Folding arms on a drone are clamped by a hand lever. This piece passes the lever's pull to the fixed hinge post. Heights are along the hinge axis, from the wide end of the post's cone.

- Post: hollow, bore 11 mm, closed by a roof whose underside is at 5.6, with a 5.2 mm hole. Wires enter the bore through a side window from 0 to 5 and need most of that height.
- Above the roof come the arm's ring and a spring stack, both with 5.2 mm holes.
- The lever turns on a 2.5 mm grooved pin at 17.6, across the axis. Its slot is 5.3 mm wide. When shut, the slot's flat roof lies 3.7 mm from the pin's centre and leans 18 degrees from square to the hinge axis. To open, the lever swings through 120 degrees, and the roof passes over the bolt's end.
- Pull: 300 N, held for as long as the arm is clamped.
- Goes in from below, before the post is mounted.
- Outdoors in rain, next to aluminium. 4,000 a year.

The holes it passes leave 5.2 mm, so the shank is 5 mm. The weakest section is at the pin's hole, where about 7.7 mm² remain: 300 / 7.7 = 39 MPa. Free-cutting stainless steel 303 bears that easily, resists rain without a coating that would rub off, and turns well.

The head is 8 mm across and only 1.5 mm thick. It bears on the roof with 300 N over 29 mm², about 10 MPa, and leaves the wires 4.1 of the window's 5 mm. A thicker head would take more of that.

Above the pin's centre the bolt runs on for 3 mm. That leaves 1.75 mm of steel over the hole, and about 0.3 mm of air between the bolt's edge and the slot's leaning roof while the lever is shut. As it swings open, the roof passes closer: the edge lies √(3² + 2²) = 3.6 mm from the pin's centre, which leaves only about 0.1 mm. The tip's 0.5 mm chamfer is needed for this, as a sharp edge would reach out to 3.9 mm and strike the roof. It also lets springs and washers thread on easily.

The bolt is turned in one piece, 16.5 mm long, then cross-drilled at 2.5 mm in a jig for the grooved pin, tumbled and passivated.

The model, in CadQuery:

```python
"""Draw bolt."""

import cadquery as cq

POST_ROOF = 5.6
KNUCKLE_H = 9.5
BOLT_D, BOLT_HEAD, PIN_D, WASHER_T, SHIM_T = 5, (8, 1.5), 2.5, 1, 0.3
SPRINGS = 4
SPRING_H = 0.62
CAM_REACH = 4.3
WASHER_Z = KNUCKLE_H + SHIM_T + SPRINGS * SPRING_H
PIVOT_Z = WASHER_Z + WASHER_T + CAM_REACH

BOLT_FOOT = POST_ROOF - BOLT_HEAD[1]

bolt = (
    cq.Workplane("XY", origin=(0, 0, BOLT_FOOT))
    .circle(BOLT_HEAD[0] / 2)
    .extrude(BOLT_HEAD[1])
    .faces(">Z")
    .workplane()
    .circle(BOLT_D / 2)
    .extrude(PIVOT_Z + 3 - POST_ROOF)
    .faces(">Z")
    .chamfer(0.5)
)
pin_hole = cq.Workplane("XZ", origin=(0, 0, PIVOT_Z)).circle(PIN_D / 2).extrude(BOLT_D, both=True)

result = bolt.cut(pin_hole)
```
